Two air tubes and a cable, 8.4 mm across as a bundle, run to a rotary union on a robot's tool flange. This holder leads them from the union past the wrist fork into a free loop, and keeps pull off the fittings. 1,500 a year; damp.

Datum: tool axis at the flange face; z toward the robot, x forward.
- The union's fixed part has its underside at z = 1, with M3 threads at (±22, -27.5). The lines leave its face at y = -32, z = 4.5.
- A 44 mm hub turns inside it, and carries a port block that reaches out to radius 33 and up to z = -3.
- The gripper turns below: its plate tops out at z = -3.5. Beyond radius 87 it reaches z = 20, rising to 23 at radius 90 and 26 at 92.5.
- The fork's cheek passes at y = -72.
- The loop should start forward, and outward from the fork.

The lines need a path between a fork that tilts past and a gripper that turns underneath. A bent strip of 1.9 mm DC01 is thin enough. Its root lies under the union with its lower face at z = -0.9, 2.6 mm above the gripper's plate and 2.1 mm above the port block. It must be held by button-head screws: their 1.65 mm heads pass 0.95 mm above the plate, where a cap screw's 3 mm head would strike it. The T-shaped foot is 9 mm deep and ends 1 mm short of the hub.

The root, 16 mm wide, turns up at y = -82. The bundle fits between strip and cheek with 1.6 mm to spare, and the corner stays within a radius of 84.3 mm, inside the gripper's circle. From there a 12 mm flag climbs forward at 18°, over the gripper's body, and its tip bends 45° outward to start the loop. Pairs of notches at three places keep cable ties from sliding. On the flag a tie's head belongs on the outer face, as the band alone takes about 1 of the 1.6 mm beside the cheek; on the root it belongs above the strip, beside the bundle, clear of the gripper. It is laser-cut, bent tip first, tumbled so that no edge cuts a tube, and powder-coated.

CAD program (CadQuery, mm):

```python
"""Hose arm. Screwed under the swivel's stator, it holds the loop's lower end beside the fork and above the fingers."""

import math
import cadquery as cq

BRACKET_SHEET = 1.9
CLEARANCE = {2.5: 2.9, 3: 3.4, 4: 4.5, 5: 5.5, 6: 6.6, 12: 13.5}
STATOR_Z, STATOR_R, STATOR_FACE, STATOR_EAR = (1, 11.5), 26.5, -32, 4.5  # it passes between the fork's cheeks
HOSE_ARM_Y, HOSE_ARM_WIDTH = -82, 16  # it leads the lines over the fork's cheek, and up inside the circle that the gripper sweeps
HOSE_ARM_Z, HOSE_ARM_RISE, HOSE_ARM_DEPTH = 21, 18, 12  # its flag rises forward from this height
HOSE_ARM_BEND, HOSE_ARM_SPLAY = 48, 45  # so far along the flag, its tip is bent outward
HOSE_ARM_TIES = (-52, 33, 16)  # y on its root, along its flag, and along its tip
TIE_NOTCH, TIE_END = (5, 2), 6  # a tie's notch in a strip's edge, long and deep; the strip ends so far past the tie
BEND_R = 2

HOSE_ARM_SCREWS = [(side * (STATOR_R - STATOR_EAR), STATOR_FACE + STATOR_EAR) for side in (-1, 1)]
ROOT_Z = STATOR_Z[0] - BRACKET_SHEET
BEND_AXIS = BRACKET_SHEET + BEND_R  # its height above a strip's lower face
run, rise = math.cos(math.radians(HOSE_ARM_RISE)), math.sin(math.radians(HOSE_ARM_RISE))


def flag_plane(along):
    """On the flag's centre line, with x along it."""
    return cq.Plane(
        origin=(along * run, HOSE_ARM_Y, HOSE_ARM_Z + along * rise),
        xDir=(run, 0, rise),
        normal=(0, -1, 0),
    )


def tie_notches(plane, width):
    """In both edges of a strip that runs along the plane's x."""
    length, depth = TIE_NOTCH
    notches = (
        cq.Sketch()
        .push([(0, -width / 2), (0, width / 2)])
        .rect(length, 2 * depth)
        .reset()
        .vertices()
        .fillet(1)
    )
    return cq.Workplane(plane).placeSketch(notches).extrude(BRACKET_SHEET)


def bend(workplane, width, angle):
    """A strip's bend, from its section on the workplane."""
    return workplane.rect(width, BRACKET_SHEET, centered=(True, False)).revolve(angle, (0, BEND_AXIS), (-1, BEND_AXIS))


half, end, foot, ear = HOSE_ARM_WIDTH / 2, HOSE_ARM_Y + BEND_R, STATOR_Z[0] + BEND_R, STATOR_FACE + 2 * STATOR_EAR

# Root
edge = [(half, end), (half, STATOR_FACE), (STATOR_R, STATOR_FACE), (STATOR_R, ear)]
root = (
    cq.Workplane("XY", origin=(0, 0, ROOT_Z))
    .polyline(edge + [(-x, y) for x, y in edge[::-1]])
    .close()
    .extrude(BRACKET_SHEET)
    .edges("|Z and (not <Y)")
    .fillet(4)
    .cut(
        cq.Workplane("XY", origin=(0, 0, ROOT_Z))
        .pushPoints(HOSE_ARM_SCREWS)
        .circle(CLEARANCE[3] / 2)
        .extrude(BRACKET_SHEET)
    )
    .cut(tie_notches(cq.Plane((0, HOSE_ARM_TIES[0], ROOT_Z), (0, 1, 0), (0, 0, 1)), HOSE_ARM_WIDTH))
)
root_bend = bend(cq.Workplane("XZ", origin=(0, end, ROOT_Z)), HOSE_ARM_WIDTH, 90)

# Flag
knee = (HOSE_ARM_DEPTH / 2 - half * rise) / run
end_x, end_z = HOSE_ARM_BEND * run, HOSE_ARM_Z + HOSE_ARM_BEND * rise
side_x, side_z = HOSE_ARM_DEPTH / 2 * rise, HOSE_ARM_DEPTH / 2 * run
middle = HOSE_ARM_Y - BRACKET_SHEET / 2
flag = (
    cq.Workplane("XZ", origin=(0, HOSE_ARM_Y, 0))
    .polyline([
        (-half, foot),
        (half, foot),
        (half, HOSE_ARM_Z - knee),
        (end_x + side_x, end_z - side_z),
        (end_x - side_x, end_z + side_z),
        (-half, HOSE_ARM_Z + knee),
    ])
    .close()
    .extrude(BRACKET_SHEET)
    .edges("|Y")
    .edges(cq.selectors.NearestToPointSelector((half, middle, HOSE_ARM_Z - knee)))
    .fillet(6)
    .edges("|Y")
    .edges(cq.selectors.NearestToPointSelector((-half, middle, HOSE_ARM_Z + knee)))
    .fillet(16)
    .cut(tie_notches(flag_plane(HOSE_ARM_TIES[1]), HOSE_ARM_DEPTH))
)

# A strip's last bend, and the notched end beyond it
tip = (
    cq.Workplane("XY")
    .box(HOSE_ARM_TIES[2] + TIE_END, HOSE_ARM_DEPTH, BRACKET_SHEET, centered=(False, True, False))
    .edges("|Z and >X")
    .fillet(2)
    .cut(tie_notches(cq.Plane((HOSE_ARM_TIES[2], 0, 0)), HOSE_ARM_DEPTH))
    .rotate((0, 0, BEND_AXIS), (0, -1, BEND_AXIS), HOSE_ARM_SPLAY)
    .union(bend(cq.Workplane("YZ"), HOSE_ARM_DEPTH, HOSE_ARM_SPLAY))
)
tip = cq.Workplane(obj=tip.val().moved(flag_plane(HOSE_ARM_BEND).location))

result = root.union(root_bend).union(flag).union(tip)
```
